A long beam must support a bed's twelve slats between the side rails. A lower bed parks beside it.

Datum: the beam's mid-length.
- Slats cross on top at x = ±80, ±240, ±400, ±560, ±720 and ±880, each held by a 4 mm screw reaching 20 mm in.
- Three legs at x = 0 and ±640, each 60 mm along the beam and 44 mm across it. Their tops are 345 mm above the floor; the slats' undersides are at 405 mm.
- Two posts of the same section hang below, at x = ±935. They stop the lower bed.
- Legs and posts each take two 5 x 100 mm screws from above, 12.5 mm either side of their centres, 40 mm deep.
- End boards stand at x = ±990. A 25 mm thick stopper lies between each of them and the post next to it, and ties the two together. The parked lower bed comes within 32 mm of the beam's centre line.

Worst load: 670 N on each of two neighbouring slats. 3,000 a year.

The worst place is not between the legs but at the ends, where the beam overhangs. With 670 N on the slats at 720 and 880, the moment at the outer screw hole of the leg, x = 652.5, is 670 x (67.5 + 227.5) = 198 N m. A 44 x 60 mm pine beam, reduced to 34 mm of width by the countersink, sees under 10 MPa there.

The 60 mm height fills the space from legs to slats, and 44 mm matches the legs' tops. The beam stays 10 mm clear of the parked bed. Its length of 1,930 mm ends flush with the posts' outer faces.

Ten 5.5 mm holes, countersunk to 10 mm, run right through for the long screws, so that no head stands up under a slat. Twelve 2.8 mm pilots, 21 mm deep, take the slats' screws. It is planed pine, sawn and jig-drilled, with 3 mm rounded long edges.

CAD program (CadQuery, mm):

```python
"""Bearer."""

import cadquery as cq

OPENING = 1980
ARRIS = 3
SLATS = 12
SLAT_PITCH = 160
BEARER_W, BEARER_H, BEARER_SCREW_Y = 44, 60, 12.5  # legs and posts are of the same section
BEARER_LEGS = 3
BEARER_LEG_PITCH = 640
STOP_T = 25
BEARER_L = OPENING - 2 * STOP_T
PILOT = 2.8
CLEAR_5 = 5.5
SINK_5 = 10
SLAT_PILOT_DEPTH = 21
SIDES = (-1, 1)


def row(count, pitch):
    return [(k - (count - 1) / 2) * pitch for k in range(count)]


SLAT_YS = row(SLATS, SLAT_PITCH)
BEARER_LEG_YS, STOP_POST_YS, BEARER_PILOTS = row(BEARER_LEGS, BEARER_LEG_PITCH), row(2, BEARER_L - BEARER_H), [(x, 0) for x in SLAT_YS]
BEARER_HOLES = [(x + s * BEARER_SCREW_Y, 0) for x in BEARER_LEG_YS + STOP_POST_YS for s in SIDES]


def timber(length, width, depth, radius=ARRIS):
    """Planed wood with eased edges, along x, lying on z = 0."""
    return (
        cq.Workplane("XY")
        .box(length, width, depth, centered=(True, True, False))
        .edges("|X")
        .fillet(radius)
    )


beam = (
    timber(BEARER_L, BEARER_W, BEARER_H)
    .faces(">Z")
    .workplane(origin=(0, 0, BEARER_H))
    .pushPoints(BEARER_HOLES)
    .cskHole(CLEAR_5, SINK_5, 90)
    .faces(">Z")
    .workplane(origin=(0, 0, BEARER_H))
    .pushPoints(BEARER_PILOTS)
    .hole(PILOT, SLAT_PILOT_DEPTH)
)

result = beam
```
